In a turnstile, a cam must push an oil damper through a lever each time the rotor nears its rest. From the cam's axis, with x along the damper's centreline, the lever pivots at (49.5, 80) on a 10 mm journal with a bronze bush of 14 mm outside diameter. It carries a 19 mm cam roller on an 8 mm stud, centred at (59.3, 0) at rest and about 20 mm further in at mid-turn. The damper's rod tip then follows from x = 74 and resists with about 200 N, in the lever's mid-plane; the cam meets the roller about 11 mm to one side of that plane. Another lever moves in the same plane: at mid-turn its rounded end, 22 mm wide, is centred at (30, 51). Everything is inside a closed head that can get damp. 500 a year.

Seen along the cam's axis, the roller and the damper's rod share one line, so the 200 N passes almost straight through the lever's end and hardly bends the arm. The 11 mm between cam and rod across the lever's thickness does twist it, with 200 x 11 = 2200 N mm, but in a section of 20 x 6 mm that is only about 11 MPa of shear. Plain S235, 6 mm thick and zinc plated, will do. It is laser cut, and the 14 mm bush seat and 8 mm stud seat are reamed.

The awkward neighbour is the other lever. At mid-turn a straight arm, 20 mm wide, would have its centreline about 16 mm from the centre of that rounded end, where 10 + 11 = 21 mm is needed. The arm therefore bows outward by 9 mm, which leaves about 3 mm between the two.

Both ends widen to a 15 mm radius. That leaves 8 mm of metal round the bush, and at the roller it puts the edge at x = 74, where the damper's rod meets it.

The model, in FreeCAD:

```python
"""Damper lever. Its roller rests on a lobe: the cam drives it against the damper whenever the rotor nears a rest. It bows out round the other lever. The origin is the lever's pivot, not the cam's axis; x runs parallel to the damper's centreline, which lies at y = -80."""

import FreeCAD as App
import Part
from FreeCAD import Vector

LOBE_R = 50
ROLLER_D = 19
LEVER = 6
LEVER_WIDTH = 20
BRAKE_ROLLER, BRAKE_PIVOT, BRAKE_HEAD = Vector(LOBE_R - 0.2 + ROLLER_D / 2, 0, 0), Vector(49.5, 80, 0), 15

roller = BRAKE_ROLLER - BRAKE_PIVOT
bow = [Vector(0, 0, 0), roller * 0.5 + Vector(9, 0, 0), roller]
centre = Part.Circle(*bow).Center

# the two sides of the bowed arm, half a width either side of its centreline
outer = [p + (p - centre).normalize() * (LEVER_WIDTH / 2) for p in bow]
inner = [p - (p - centre).normalize() * (LEVER_WIDTH / 2) for p in bow]

outline = Part.Wire([
    Part.Arc(*outer).toShape(),
    Part.LineSegment(outer[2], inner[2]).toShape(),
    Part.Arc(inner[2], inner[1], inner[0]).toShape(),
    Part.LineSegment(inner[0], outer[0]).toShape(),
])
arm = Part.Face(outline).extrude(Vector(0, 0, LEVER))
heads = [Part.makeCylinder(BRAKE_HEAD, LEVER, at) for at in (Vector(0, 0, 0), roller)]
lever = arm.multiFuse(heads).removeSplitter()

for d, at in ((14, Vector(0, 0, 0)), (8, roller)):
    lever = lever.cut(Part.makeCylinder(d / 2, LEVER, at))

result = lever
Part.show(result)
```
